- Closes the bottom of a drum-shaped magnetic bead separator and forms the floor of its bottle well.
- Datum: drum axis, and the plate's underside at z = 0.
- Sixteen 10 mm posts stand at z = 12 on a 180 mm circle, every 22.5°. M4 screws enter them from below.
- Sixteen magnet bars, 6.8 kg in all, stand at z = 12.
- Outer sleeve: seat bore 233, outside 238, lower end at z = 8, glued and sealed here.
- Well liner: bore 103 with a shoulder at z = 18. Below that it widens to 106 and ends at z = 12.3. An O-ring, 106 outside with 2 mm cord, seals it.
- Steel ring 226 / 84 x 4 sits underneath, from z = 1 to 5.
- A full bottle presses with up to 16 N. Spills must run out.
- Carrying load: 410 N through the posts.
- Water, 70 % ethanol, 4 to 40 °C. 300 a year.

Nearly every interface is round and on one axis, so I turn the plate from a 6061 blank and anodise it against water. The rim is 240 mm across and 8 mm thick. A 232.7 mm spigot rises 4 mm above it and leaves 0.3 mm on the diameter for the sleeve's glue.

In the middle a 105.8 mm boss rises to z = 18 and carries the liner's shoulder. Its O-ring groove has a 102.8 mm floor, which squeezes the 2 mm cord to 1.6 mm. The top of the boss falls 3° to a 12 mm drain, so spills don't stand in the well.

The recess for the steel ring is 227 / 83 mm and 5 mm deep, which leaves 7 mm of plate under the posts. Shared evenly, 410 N is only 26 N a post. The sixteen screw holes are 4.5 mm.

The model, in OpenSCAD:

```openscad
// Base plate.

$fn = 96;
ROUND_FN = 360;  // facets of the large turned faces
eps = 0.01;

DRUM_D = 240;
RIM_T = 8;
RIM_R = 1;
BASE_SPIGOT = 4;
SPIGOT_PLAY = 0.3;
BASE_T = RIM_T + BASE_SPIGOT;
SEAT_D = 233;
SPIGOT_D = SEAT_D - SPIGOT_PLAY;
WELL_D = 103;
BREAK = 0.4;
SHIELD_D = 226;
SHIELD_BORE = 84;
SHIELD_T = 4;
SHIELD_SUNK = 1;
SHIELD_PLAY = 1;
RECESS_H = SHIELD_T + SHIELD_SUNK;
STEP_D = 106;
STEP_H = 5.7;
LINER_PLAY = 0.2;
FLOOR_D = STEP_D - LINER_PLAY;
FLOOR_H = 6;
FLOOR_FALL = 3;
DRAIN_D = 12;
FLOOR_RING = [STEP_D, 2];
SQUEEZED = 0.8;  // a groove's depth, in cords
GROOVE_W = 1.3;  // a groove's width, in cords
FLOOR_RING_Z = BASE_T + FLOOR_H - STEP_H / 2;
SCREWS = 16;
SCREW_R = 90;
BASE_CLEAR = 4.5;

top = BASE_T + FLOOR_H;
fall = (WELL_D - DRAIN_D) / 2 * tan(FLOOR_FALL);

// Outer diameter, inner diameter and width of an O-ring's room.
function groove_size(ring) =
    [ring[0], ring[0] - 2 * SQUEEZED * ring[1], GROOVE_W * ring[1]];

// The modules below draw half sections: x is the radius, y the height.

module groove(ring, z) {
    size = groove_size(ring);
    translate([size[1] / 2, z - size[2] / 2])
        square([(size[0] - size[1]) / 2, size[2]]);
}

// A disc with its top edge broken.
module disc(d, h) {
    polygon([
        [0, 0], [d / 2, 0], [d / 2, h - BREAK], [d / 2 - BREAK, h], [0, h]
    ]);
}

// The rim, with its bottom edge rounded.
module rim() {
    polygon(concat(
        [[0, 0]],
        [for (a = [-90 : 5 : 0])
            [DRUM_D / 2 - RIM_R + RIM_R * cos(a), RIM_R + RIM_R * sin(a)]],
        [[DRUM_D / 2, RIM_T - BREAK], [DRUM_D / 2 - BREAK, RIM_T], [0, RIM_T]]
    ));
}

// The floor's fall towards the drain.
module well() {
    polygon([
        [0, top - fall], [DRAIN_D / 2, top - fall], [WELL_D / 2, top],
        [WELL_D / 2, top + eps], [0, top + eps]
    ]);
}

module shield_recess() {
    inner = (SHIELD_BORE - SHIELD_PLAY) / 2;
    outer = (SHIELD_D + SHIELD_PLAY) / 2;
    translate([inner, -eps])
        square([outer - inner, RECESS_H + eps]);
}

module section() {
    difference() {
        union() {
            rim();
            disc(SPIGOT_D, BASE_T);
            disc(FLOOR_D, top);
        }
        translate([-eps, -eps])
            square([DRAIN_D / 2 + eps, top + 2 * eps]);
        well();
        groove(FLOOR_RING, FLOOR_RING_Z);
        shield_recess();
    }
}

module plate() {
    difference() {
        rotate_extrude($fn = ROUND_FN)
            section();
        for (i = [0 : SCREWS - 1])
            rotate([0, 0, i * 360 / SCREWS])
                translate([SCREW_R, 0, -eps])
                    cylinder(d = BASE_CLEAR, h = BASE_T + 2 * eps);
    }
}

plate();
```
